Datum: handle axis on the back plate's front face; x right, y up, mm.
- Turns the left switch on when the handle goes 90° anticlockwise, and must stay put when it goes clockwise.
- Pinion at x -26.2: module 1, 13 teeth, 20°, profile shift 0.3, 5 thick. It must turn clockwise as the rack moves 12 right.
- The handle's disc carries two 5 mm pins at radius 12, on the x axis at 0, and a locking sector of 8.4 radius, 68° wide, pointing down at 0. Its 5.6 mm pivot runs on the axis through the rack's plane into the plate; the drawn-in rack must clear it.
- Guides 36.3 apart, end stop at x -41.7; ribs cover it 5.2 above the plate.
- A second rack works from the right with the same stroke; both must never be drawn in together.
- If a contact has welded, the rack must resist the pin's return to 0. Force then: up to about 670 N.
- Greased for life; 30,000 yearly.

Everything this piece does lies in one flat outline: teeth, slot, pocket and stops. So I press it 5 mm thick in steel powder, sinter it and soak it in oil, with no cutting of teeth.

The yoke is 36 high and runs from x -6.1 to -41.5. With its twin also 6.1 from the axis, 12.2 mm lies between them, and one 12 mm stroke fills it. A fork surrounds the pinion, with six teeth above it, so moving right turns it clockwise.

Turning anticlockwise, the pin moves down into an upright slot 5.2 wide and draws the rack in. The 5.6 pivot would foul the slot's side, so a 6.1 circle at x -12 widens it at mid-height; 12 mm further right it lies round the pivot, 0.25 clear. Turning clockwise, it swings up into an open pocket and drives nothing. Meanwhile the sector turns into an 8.6 radius hollow in the inner edge and bars the rack.

At the slot's entry a nib, rounded 0.3, stands at 18°. The returning pin must send the rack home past it, which it cannot easily do when a contact is welded.

The part in build123d (millimetres):

```python
"""Left rack."""

from math import cos, pi, radians, sin, tan
from build123d import *

PLAY, FIT = 0.2, 0.1
WIDTH = 52.4
SIDE = WIDTH / 2
MODULE = 1
TEETH = 13
SHIFT = 0.3
FLANK = 20
BACKLASH = 0.2
GEAR_T = 5
CRANK_R = 12
CRANK_D = 5
BAR_R = 8.4
RACK_H = 36
RACK_END = 41.5
RACK_TEETH = 6
NIB_AT = 18
NIB_R = 0.3
PIVOT_D = 5.5


def polar(r, angle):
    return r * cos(radians(angle)), r * sin(radians(angle))


def sector(r, start, arc):
    with BuildSketch(mode=Mode.PRIVATE) as pie:
        with BuildLine():
            CenterArc((0, 0), r, start, arc)
            Polyline(polar(r, start + arc), (0, 0), polar(r, start))
        make_face()
    return pie.sketch


way = -1

root_y, face, wall = MODULE * (TEETH / 2 + SHIFT + 1.25), CRANK_R / 2 + FIT, CRANK_R + CRANK_D / 2 + FIT
nib = Vector(polar(way * (CRANK_R + CRANK_D / 2), -way * NIB_AT))
with BuildPart() as yoke:
    with BuildSketch():
        with Locations((way * (face + RACK_END) / 2, 0)):
            RectangleRounded(RACK_END - face, RACK_H, 0.8)
        with Locations((way * RACK_END, 0)):
            SlotCenterToCenter(2 * (RACK_END - SIDE), 2 * root_y, mode=Mode.SUBTRACT)
            Rectangle(2 * (RACK_END - SIDE + pi * MODULE), 2 * root_y, mode=Mode.SUBTRACT)
        with Locations((0, (wall + nib.Y) / 2)):  # the idle crank pin swings here
            RectangleRounded(2 * wall, wall - nib.Y, CRANK_D / 2, mode=Mode.SUBTRACT)
        with Locations((way * CRANK_R, 0)):
            SlotCenterToCenter(2 * CRANK_R, CRANK_D + PLAY, 90, mode=Mode.SUBTRACT)
            Circle(PIVOT_D / 2 + PLAY + FIT, mode=Mode.SUBTRACT)
        with Locations(nib):  # the pin sends the rack home over a nib, which stops the handle if a contact is welded
            add(sector(CRANK_D + PLAY, 45 + 90 * way, 90), mode=Mode.SUBTRACT)
            Polygon((0, 0), (way, -1), (way, 1 / tan(radians(NIB_AT))), align=None)
        fillet(vertices().sort_by_distance(nib)[0], NIB_R)
        Circle(BAR_R + PLAY, mode=Mode.SUBTRACT)
        # teeth above the left pinion and below the right one: both switches close clockwise
        with Locations([(way * (SIDE + pi * MODULE * (k - 1)) - pi * MODULE / 4, -way * root_y) for k in range(RACK_TEETH)]):
            Trapezoid(MODULE * (pi / 2 + 2.5 * tan(radians(FLANK))) - BACKLASH, 2.25 * MODULE, 90 - FLANK,
                      rotation=90 - 90 * way, align=(Align.CENTER, Align.MIN))
    extrude(amount=GEAR_T)

result = yoke.part
```
